- Holds a hard plastic eye on the plush face of a toy for children from three years. The eye must not come off under a 90 N pull.
- Eye: 15 mm rim, with a 3 mm stem on its axis that passes through the plush. Datum: the rim's underside.
- The plush is 1 mm thick and is clamped between rim and washer. It must not creep out.
- The stem's end, 3.5 mm behind the datum, is hot-formed into a cone 4.6 mm wide and 0.8 mm high. Nothing may stand behind it.
- Room: a round well, 16 mm across, tilted 23.5 degrees to the eye. Its flat floor crosses the eye's axis 3.5 mm behind the stem's end.
- Two per toy, 400,000 a year.

With 90 N on an eye, both the plush and the stem's formed end need support. The washer is 15 mm wide, the same as the eye's rim, so the plush is clamped close to the edge. Twelve teeth, 0.3 mm high on a 12.4 mm circle, bite into it and stop it from creeping out.

The flange is 1.2 mm thick, with a 1.2 mm hub behind it. Together they fill the stem's length and leave 1.1 mm for the plush. That is 0.1 mm more than its thickness, so the teeth alone clamp it: their tips stand 0.8 mm from the rim and bite 0.2 mm deep. The hub has a countersink for the formed cone, so nothing stands out behind. The cone bears on a ring between 3.1 and 4.6 mm: 90 N / 9 mm² = 10 MPa, easy for moulded PA6.

The hub is only 9 mm wide because the well is tilted. A full-width washer of the same height would come within 0.2 mm of the floor. The stepped one clears it by more than 1 mm.

The part in build123d (millimetres):

```python
"""Eye washer. As wide as the eye: its teeth clamp the plush against the eye's rim, and it lies in a well of the shell.
z = 0 is the washer's back, level with the stem's formed end and 3.5 mm behind the rim's underside; z points to the eye."""

from build123d import *

EYE_D = 15
EYE_STEM_D = 3
EYE_STAKE = 0.8
WASHER_T, WASHER_HUB_D, WASHER_HUB_H, WASHER_TEETH, TOOTH_D, TOOTH_H = 1.2, 9, 1.2, 12, 1.4, 0.3
BASE = (Align.CENTER, Align.CENTER, Align.MIN)


def spun(*outline):
    with BuildPart() as part:
        with BuildSketch(Plane.XZ):
            Polygon(*outline, align=None)
        revolve(axis=Axis.Z)
    return part.part


hole, play, hub, top = EYE_STEM_D / 2 + 0.05, 0.05, WASHER_HUB_D / 2, WASHER_HUB_H + WASHER_T
with BuildPart() as washer:
    add(spun((EYE_STEM_D / 2 + EYE_STAKE, 0), (hub - 0.5, 0), (hub, WASHER_HUB_H), (EYE_D / 2, WASHER_HUB_H), (EYE_D / 2, top), (hole, top), (hole, EYE_STAKE - play)))
    with Locations((0, 0, top)), PolarLocations(EYE_D / 2 - 1.3, WASHER_TEETH):
        Cone(TOOTH_D / 2, 0.3, TOOTH_H, align=BASE)

result = washer.part
```
